An outrigger leg on a drilling rig swings about a 40 mm pin. We need the hub through which the pin passes.

Work from the middle of the leg. Two side plates, each 12.7 mm thick, stand 63.5 mm apart and have 63.9 mm holes for the hub. The fixed bracket's cheeks are 101.6 mm apart, and the hub turns between them. Two bronze bushes, 48 mm outside and 40 mm long, press in from the ends. Grease comes out of the pin at mid-length.

When the leg cylinder's safety valve is at its setting, the pin load reaches 160 kN. The leg moves slowly, through less than 50°, in mud and water. Make 120 a year.

The hub is a sleeve, 63.5 mm outside, 48 mm inside and 100.6 mm long. It is turned from S355 hollow bar, which suits welding to the leg's plates. The bush seats are bored after the welding, because the heat pulls them out of round.

The length leaves 0.5 mm to each cheek, so the cheeks also guide the leg sideways. The ends stand almost 6 mm proud of the side plates, which gives room for a weld all round.

One through bore serves both bushes. They fill 80 mm of it, and the 20 mm left in the middle collects the grease and feeds both. Over the two bushes, 160 kN / (40 × 80 mm) is 50 MPa, acceptable for bronze at this slow, occasional movement. The wall is 7.75 mm, and the outer corners have a 1 mm chamfer.

CAD program (CadQuery, mm):

```python
"""Leg boss."""

import cadquery as cq

COLUMN = 101.6
LEG_BOSS_D = 63.5
LEG_BOSS_L = COLUMN - 1
LEG_BUSH_D = 48

boss = (
    cq.Workplane("XY")
    .circle(LEG_BOSS_D / 2)
    .extrude(LEG_BOSS_L / 2, both=True)
    .faces("|Z")
    .edges()
    .chamfer(1)
    .faces(">Z")
    .workplane(origin=(0, 0, 0))
    .hole(LEG_BUSH_D)
)

result = boss
```
